A block is wanted to join a cartridge pump, a return valve and a relief valve, all between the same suction and pressure lines.

Datum: the face the cartridges enter, at the pump's axis. The pump has a 54 mm body, four M4 screws on a 45 mm circle at 45°, and a nose of 14 mm, then 10 mm diameter. The valves have M12 x 1 threads, 19 mm hexagons with an O-ring beneath, and noses of 11, then 8 mm. On all three the wide step ends 11 mm deep, the narrow one 27. The pressure port lies between the steps, suction at the tip, and an O-ring on the narrow step at 24.5 mm parts them. The pump has a second O-ring on its wide step, at 5 mm, which keeps the pressure in. Hoses take M8 x 1 fittings. The back bolts to a plate with M5 holes at ±50 by ±18 mm. 3 MPa working, 5 at relief, 3 mL/s of oil. Two a year.

All three cartridges bridge the same two lines, so two straight galleries serve them: pressure at 15 mm depth, suction at 31. Each is 6 mm, where 3 mL/s flows at 0.1 m/s, and 10 mm of metal parts them.

The cartridges stand in a row on the galleries' line. Valves 43 mm either side of the pump leave 5 mm between its body and their hexagons. This gives a block of 120 × 52 × 40 mm, milled from 6061.

The cavities step down at 21 mm, between the galleries, so the O-ring at 24.5 mm seals in the narrow bore. The pump's second one, at 5 mm, seals in its 14 mm bore. Those bores are reamed, with 30° lead-ins that don't cut the rings.

The galleries are drilled from both ends and meet in the middle. Of the four M8 x 1 ports, two take hoses and two take plugs. The M5 threads in the back are 11.5 mm deep and pass well beside the galleries.

The model, in CadQuery:

```python
"""Manifold."""

from math import cos, radians, sin, tan
import cadquery as cq

PITCH = {2: 0.4, 2.5: 0.45, 3: 0.5, 4: 0.7, 5: 0.8, 6: 1, 8: 1.25, 10: 1.5, 12: 1.75}  # ISO 261 coarse
RUN_OUT = 2.5  # pitches of drilled hole under a blind thread
LEAD_IN = 0.5


def clock(r, angle):
    return r * sin(radians(angle)), r * cos(radians(angle))


def pairs(x, *heights):
    return [(side * x, z) for z in heights for side in (1, -1)]


def circle_of(d, count, first=0):
    return [clock(d / 2, first + 360 * k / count) for k in range(count)]


DRIVE_SCREWS = circle_of(45, 4, 45)
OIL_PORT_D, OIL_PORT_PITCH, OIL_PORT_THREAD = 8, 1, 9
MANIFOLD_L = 120
MANIFOLD_W = 52
MANIFOLD_T = 40
GALLERY_D, GALLERIES = 6, (15, 31)  # pressure and suction, under the cartridges' face
PUMP_CAVITY, VALVE_CAVITY, VALVE_THREAD, VALVE_X = ((14, 21), (10, 35)), ((11, 21), (8, 35)), (12, 1, 10), 43
VALVE_SEAL_D, VALVE_SEAL_DEEP = 16, 1.15  # recess for the 13 x 1.5 O-ring under each valve's hexagon
MANIFOLD_SCREWS, MANIFOLD_THREAD, PUMP_THREAD = pairs(50, 18, -18), 11.5, 11.5
UP = (0, 0, 1)
DOWN = (0, 0, -1)
PORT = (1, 0, 0)


def drilled(body, face, points, d, depth):
    return body.copyWorkplane(cq.Workplane(face)).pushPoints(points).hole(d, depth)


def tapped(body, face, points, d, depth, pitch=None):
    pitch = pitch or PITCH[d]
    body = drilled(body, face, points, d, depth)
    return drilled(body, face, points, d - pitch, depth + RUN_OUT * pitch)


def led_in(body, points, d, top=0):
    """An O-ring's 30 degree way into a bore that starts this far down."""
    height = LEAD_IN / tan(radians(30))
    cone = cq.Solid.makeCone(d / 2, d / 2 + LEAD_IN, height, cq.Vector(0, 0, -height), cq.Vector(*UP))
    cones = cq.Workplane("XY", origin=(0, 0, -top)).pushPoints(points).eachpoint(lambda loc: cone.moved(loc))
    return body.cut(cones)


CAVITY_LEADS = [([(0, 0)], PUMP_CAVITY[0][0], 0), ([(0, 0)], PUMP_CAVITY[1][0], PUMP_CAVITY[0][1]), (pairs(VALVE_X, 0), VALVE_CAVITY[1][0], VALVE_CAVITY[0][1])]  # the reamed bores, and where each starts


def make_manifold():
    """z = 0 is the cartridges' face. Each cavity crosses the pressure gallery and reaches the suction gallery."""
    top = cq.Plane((0, 0, 0), PORT, UP)
    bottom = cq.Plane((0, 0, -MANIFOLD_T), PORT, DOWN)
    manifold = (
        cq.Workplane("XY")
        .box(MANIFOLD_L, MANIFOLD_W, MANIFOLD_T)
        .translate((0, 0, -MANIFOLD_T / 2))
        .edges("|Z")
        .chamfer(2)
    )
    for d, depth in PUMP_CAVITY:
        manifold = drilled(manifold, top, [(0, 0)], d, depth)
    for d, depth in (*VALVE_CAVITY, VALVE_THREAD[::2], (VALVE_SEAL_D, VALVE_SEAL_DEEP)):
        manifold = drilled(manifold, top, pairs(VALVE_X, 0), d, depth)
    for points, d, start in CAVITY_LEADS:
        manifold = led_in(manifold, points, d, start)
    gallery_ports = [(0, -deep) for deep in GALLERIES]
    for side in (1, -1):
        end = cq.Plane((side * MANIFOLD_L / 2, 0, 0), (0, side, 0), (side, 0, 0))
        manifold = tapped(manifold, end, gallery_ports, OIL_PORT_D, OIL_PORT_THREAD, OIL_PORT_PITCH)
        manifold = drilled(manifold, end, gallery_ports, GALLERY_D, MANIFOLD_L / 2)
    manifold = tapped(manifold, top, DRIVE_SCREWS, 4, PUMP_THREAD)
    return tapped(manifold, bottom, MANIFOLD_SCREWS, 5, MANIFOLD_THREAD)


result = make_manifold()
```
